Twelve of these carry the forearms of each delta robot, 1,800 a year. Every one holds a polymer cup made for a 12 mm ball.

Measure from the face the stud seats on. The ball's centre must be 10.5 mm out. Behind the face is an M6 thread, and a second stud enters it from the far side, 21 mm away, so each has half of that depth. The seat offers a flat ring from 9 to 12 mm diameter at the least.

The cup's inner rim lies 1 mm from the ball's centre toward the seat, at 6 mm radius, and the cup swings 37° any way. The ball is pushed sideways by up to 365 N, reversing in every move. It rubs constantly, in dust and some splashing. Fitters need to tighten it with an ordinary thin spanner.

The ball must be hard and the neck tough, so I turn the stud from 420 stainless and induction-harden only the ball, which is then ground.

An 8 mm neck lets the cup swing about 39° before its rim touches. The 365 N bends the neck to about 60 MPa at its foot, where a 1 mm radius runs into the collar. The spanner flats, 7 mm across, begin above that radius so they don't notch it.

The collar is 11.5 mm across. Behind it the thread has a 4.6 mm relief, so the collar seats fully. That relief is soft: 4 Nm pulls it with 3.3 kN, or 200 MPa, while 9 Nm would reach 450 and stretch it. At 3.3 kN the seat opens only beyond about 6 Nm of bending, and the load brings 3.8. Thread locker does the rest. The shank is 9 mm long, which leaves 3 mm between two studs.

The model, in CadQuery:

```python
"""Ball stud. z = 0 is the face that bears on the lug."""

import cadquery as cq

BALL_D, STUD_REACH, STUD_NECK_D, STUD_COLLAR = 12, 10.5, 8, (11.5, 1.5)
STUD_FLATS, STUD_FLATS_Z = 7, (2.5, 6)
STUD_ROOT_R = 1  # the neck is bent to and fro in every move, so it runs into the collar with a radius
STUD_THREAD, STUD_L, STUD_RELIEF = 6, 9, (4.6, 2)

r, relief, collar = STUD_THREAD / 2, STUD_RELIEF[0] / 2, STUD_COLLAR[0] / 2
neck = STUD_NECK_D / 2

stud = (
    cq.Workplane("XZ")
    .moveTo(0, -STUD_L)
    .lineTo(relief, -STUD_L)
    .lineTo(r, r - relief - STUD_L)
    .lineTo(r, -STUD_RELIEF[1])
    .lineTo(relief, -STUD_RELIEF[1])
    .lineTo(relief, 0)
    .lineTo(collar, 0)
    .lineTo(collar, STUD_COLLAR[1])
    .lineTo(neck + STUD_ROOT_R, STUD_COLLAR[1])
    .tangentArcPoint((neck, STUD_COLLAR[1] + STUD_ROOT_R), relative=False)
    .lineTo(neck, STUD_REACH)
    .lineTo(0, STUD_REACH)
    .close()
    .revolve(360, (0, 0), (0, 1))
)
ball = cq.Workplane("XY", origin=(0, 0, STUD_REACH)).sphere(BALL_D / 2)
flats = (
    cq.Workplane("XY", origin=(0, 0, STUD_FLATS_Z[0]))
    .pushPoints([(0, side * (STUD_FLATS + 2) / 2) for side in (-1, 1)])
    .rect(BALL_D, 2)
    .extrude(STUD_FLATS_Z[1] - STUD_FLATS_Z[0])
)

result = stud.union(ball).cut(flats)
```
